- Closes one end of a linear stage, supports the free end of its screw and stops the carriage.
- Heights from the base's underside, widths from its centre plane, depths outward from the base's end face; mm.
- Bearing 22 x 6 at height 42, inner side flush with the end face. Its outer ring must be free to slide outward by half a millimetre.
- Base end: M4 threads at ±16, height 9.5; 3 mm dowels at ±18.5, height 3.5, standing out 4.
- Cover, 50 wide outside and 47.6 inside, reaching out to depth 6.2. Roof underside at 58.8, top at 60, lips down to 40.5. Barbs 0.4 high must catch under an edge at 43.5. Ribs fill its corners beyond ±22, above 54.5.
- A stalled motor presses the carriage on it with 565 N at height 42.
- 1,000 a year, used indoors.

The stop load acts high and the screws sit low, so the plate works as a cantilever. At screw level the moment is 565 × 32.5 = 18.4 N m. Across 34 mm of width left beside two 8 mm counterbores, 8 mm of thickness gives about 50 MPa, which is easy for 6061-T6.

It is milled from flat bar. Bearing seat, dowel holes and saddle are cut in one holding, because together they place the screw and the cover.

The seat is 22.01 mm in diameter and 6.6 deep, which leaves the outer ring 0.6 mm to slide. A 1.4 mm lip with a 13 mm eye remains behind it.

The first 6.5 mm form a saddle inside the cover, with notched upper corners for the ribs. A groove under each ear, down to 21.5 mm from the centre, gives the barbs their edge and admits a 3 mm cutter. The outer 1.5 mm is a full-size rim that shuts the cover's end.

The model, in build123d:

```python
"""Idler plate. Inner face on z = 0, outer face up.

In names, outlines and hole lists, y is the width and z the height in the stage; here they lie along x and y.
"""

from build123d import *

AXIS_Z = 42
EDGE = 0.4  # chamfer on outer edges
LEAD_IN = 0.3  # chamfer on bores and holes
M3, M4 = 3, 4
CLEAR = {M3: 3.4, M4: 4.5}
WALL_TOP = 43
END_SCREWS = [(-16, 9.5), (16, 9.5)]
END_BORE_DEPTH = 4.2
END_BORE_D = 8
DOWELS = [(-18.5, 3.5), (18.5, 3.5)]  # they set each end plate on the screw's axis
DOWEL_DEPTH = 4.5
DOWEL_SLIP_D = 3.01
DOWEL_DRILL_D, REAM_SHORT = 2.8, 0.5  # the reamer stops short of the drilled depth
COVER_W, COVER_TOP, COVER_H, COVER_T, COVER_R = 50, 60, 19.5, 1.2, 1.8
COVER_PLAY = 0.3
COVER_FOOT = COVER_TOP - COVER_H
SADDLE_W, SADDLE_TOP = COVER_W - 2 * COVER_T, COVER_TOP - COVER_T  # the cover sits on this saddle
EAR_Z, EAR_R, NOTCH_Y, NOTCH_Z, INNER_R = WALL_TOP + 0.5, 0.5, 20.5, 53, 1.6
BARB_RELIEF_Y = 21.5  # floor of the groove under the idler plate's ears, deep and wide enough for a 3 mm cutter
PLATE_T, IDLER_RIM, IDLER_EYE_D = 8, 1.5, 13
BEARING_D = 22
BEARING_W = 6
BEARING_SEAT_D = BEARING_D + 0.01  # H7
IDLER_SEAT_DEPTH = BEARING_W + 0.6  # the outer ring floats, for length errors and as the screw warms


def mirrored(half):
    """A whole outline from the corners (y, z, radius) of its right half."""
    return half + [(-y, z, r) for y, z, r in reversed(half)]


EAR = (SADDLE_W / 2, EAR_Z, EAR_R)
NOTCH = [(SADDLE_W / 2, NOTCH_Z, EAR_R), (NOTCH_Y, NOTCH_Z, INNER_R), (NOTCH_Y, SADDLE_TOP, 1)]
LIP_STEP = [(COVER_W / 2, COVER_FOOT - COVER_PLAY, 0.5), (BARB_RELIEF_Y, COVER_FOOT - COVER_PLAY, INNER_R), (BARB_RELIEF_Y, EAR_Z, INNER_R), EAR]


def idler_outline():
    """The idler plate behind its rim: full width below the cover, a saddle inside it."""
    return mirrored([(COVER_W / 2, 0, COVER_R), *LIP_STEP, *NOTCH])


def profile(outline, plane=Plane.XY):
    """A sketch from corners with their radii."""
    with BuildSketch(plane) as sketch:
        Polygon(*[(u, v) for u, v, _ in outline], align=None)
        for radius in sorted({r for _, _, r in outline if r}):
            corners = [Vector(u, v) for u, v, r in outline if r == radius]
            fillet([v for v in sketch.vertices() if any((Vector(v) - c).length < 1e-6 for c in corners)], radius)
    return sketch.sketch


def hole_form(*steps, lead=LEAD_IN, exit_lead=0):
    """The room of a stepped hole down -Z: (diameter, depth) from the mouth inward, chamfered at its mouths."""
    corners, top = [(0, 0), (steps[0][0] / 2 + lead, 0)], lead
    for d, depth in steps:
        corners += [(d / 2, -top), (d / 2, -depth)]
        top = depth
    if exit_lead:
        corners[-1:] = [(d / 2, exit_lead - top), (d / 2 + exit_lead, -top)]
    return turned(list(dict.fromkeys(corners)) + [(0, -top)])


def reamed_form(d, depth):
    """The room of a blind hole that is reamed for a dowel."""
    return hole_form((d, depth), (DOWEL_DRILL_D, depth + REAM_SHORT))


def turned(corners):
    """A solid of revolution about Z from corners (radius, z)."""
    with BuildPart() as solid:
        with BuildSketch(Plane.XZ):
            Polygon(*corners, align=None)
        revolve(axis=Axis.Z)
    return solid.part


with BuildPart() as plate:
    extrude(profile(idler_outline()), PLATE_T - IDLER_RIM, dir=(0, 0, 1))
    with BuildSketch(Plane.XY.offset(PLATE_T - IDLER_RIM)):  # the rim shuts the cover in
        RectangleRounded(COVER_W, COVER_TOP, COVER_R, align=(Align.CENTER, Align.MIN))
    extrude(amount=IDLER_RIM)
    levels = plate.edges().group_by(Axis.Z)
    chamfer(levels[0] + levels[-1], EDGE)
    with Locations(Location((0, AXIS_Z, 0), (180, 0, 0))):
        add(hole_form((BEARING_SEAT_D, IDLER_SEAT_DEPTH), (IDLER_EYE_D, PLATE_T), exit_lead=LEAD_IN), mode=Mode.SUBTRACT)
    with Locations(*[Location((y, z, 0), (180, 0, 0)) for y, z in DOWELS]):
        add(reamed_form(DOWEL_SLIP_D, DOWEL_DEPTH), mode=Mode.SUBTRACT)
    with Locations(*[(y, z, PLATE_T) for y, z in END_SCREWS]):
        add(hole_form((END_BORE_D, END_BORE_DEPTH), (CLEAR[M4], PLATE_T)), mode=Mode.SUBTRACT)

result = plate.part
```
